- Bearing for a slow pivot in the suspension of a transfer cart; two sit in each hub, one from each end.
- Hub: steel, 70 mm long, bore 36 mm, outside 56 mm.
- Pin: hardened and ground, 29.95 mm, fixed. Grease leaves it through a cross hole at the hub's mid-length.
- Beside the hub, 38.5 mm from its middle on each side, stands a fixed steel block. Hub and block must not rub on each other.
- Load: 7 kN a pivot. A wheel outboard of the hub tilts it, so one bush takes up to 11 kN and the other about 4 kN the opposite way. Side thrust is light.
- Motion: rocking within 4° each way, all day.
- Indoor dust; greased at service.
- Number needed: 240 a year.

Small rocking movements under steady load suit a greased plain bearing, so I turn the bush from phosphor bronze tube. Seat, bore and shoulder are cut in one chucking, which keeps them true to each other.

The shank is 30 mm long. Two of them leave 10 mm free at the middle of the hub, where the pin's cross hole feeds grease. With the flange, the bore bears on about 32 mm: 11,000/(30 x 32) = 11 MPa in a plain bore, which greased bronze takes at such slow movement.

The load shuts the gap on one side, and 4° of rocking moves the surface only 15 x 0.07 = 1 mm each way, so in a plain bore the grease would run out along the slack side and hardly reach the loaded one. The bore therefore has four grooves along it, evenly spaced, 3 mm wide and 1 mm deep, from the inner end to 5 mm short of the flange's face. The bush is pressed in with one groove in line with the load: midway between two, the load would bear 12 mm from either, too far for 1 mm of rocking to carry the grease. They take at most 6 mm of the bearing width: 11,000/(24 x 32) = 14 MPa, which the bronze still takes.

The outside is 36.05 mm, a press fit in the hub. The bore is made 30.05 mm and closes to about 30 when pressed in, which leaves 0.05 mm on the pin. A flange of 48 x 3 mm serves as the thrust washer and leaves 0.5 mm of end play to the block. A 1 mm chamfer leads the shank into the hub.

The part in build123d (millimetres):

```python
"""Pivot bush. z = 0 is the flange's shoulder, on the hub's end face, 35 mm from the hub's middle; the shank points to -z, into the hub."""

from build123d import *

BUSH_D = 36
BUSH_L = 30
BUSH_FLANGE_D = 48
BUSH_FLANGE = 3
PIN_D = 30
EDGE = 0.5
CHAMFER = 1
BUSH_PRESS = 0.05
BUSH_BORE = PIN_D + BUSH_PRESS  # it closes to about PIN_D in the hub; the pin itself is 0.05 smaller
# Grease grooves along the bore, open to the hub's middle; the bush is pressed in with one of them in line with the load
GROOVES = 4
GROOVE_W = 3
GROOVE_DEPTH = 1
GROOVE_L = BUSH_L + BUSH_FLANGE - 5  # they end 5 short of the flange's face
PIVOT_BUSH = [(BUSH_BORE, -BUSH_L, EDGE), (BUSH_D + BUSH_PRESS, -BUSH_L, CHAMFER), (BUSH_D + BUSH_PRESS, 0), (BUSH_FLANGE_D, 0),
              (BUSH_FLANGE_D, BUSH_FLANGE, EDGE), (BUSH_BORE, BUSH_FLANGE, EDGE)]


def corners(outline):
    """A turned outline as (radius, height) points, with its chamfers."""
    points, out = [Vector(p[0] / 2, p[1]) for p in outline], []
    for k, (here, row) in enumerate(zip(points, outline)):
        nearby = (points[k - 1], points[(k + 1) % len(points)])
        out += [here + (other - here).normalized() * row[2] for other in nearby] if len(row) > 2 else [here]
    return [(round(p.X, 4), round(p.Y, 4)) for p in out]


def half_section(outline):
    with BuildSketch(Plane.XZ) as section:
        with BuildLine():
            Polyline(*corners(outline), close=True)
        make_face()
    return section.sketch


outline = PIVOT_BUSH

with BuildPart() as part:
    revolve(half_section(outline), Axis.Z)
    with Locations((0, 0, -BUSH_L)), PolarLocations(BUSH_BORE / 2, GROOVES):
        Box(2 * GROOVE_DEPTH, GROOVE_W, GROOVE_L, align=(Align.CENTER, Align.CENTER, Align.MIN), mode=Mode.SUBTRACT)

result = part.part
```
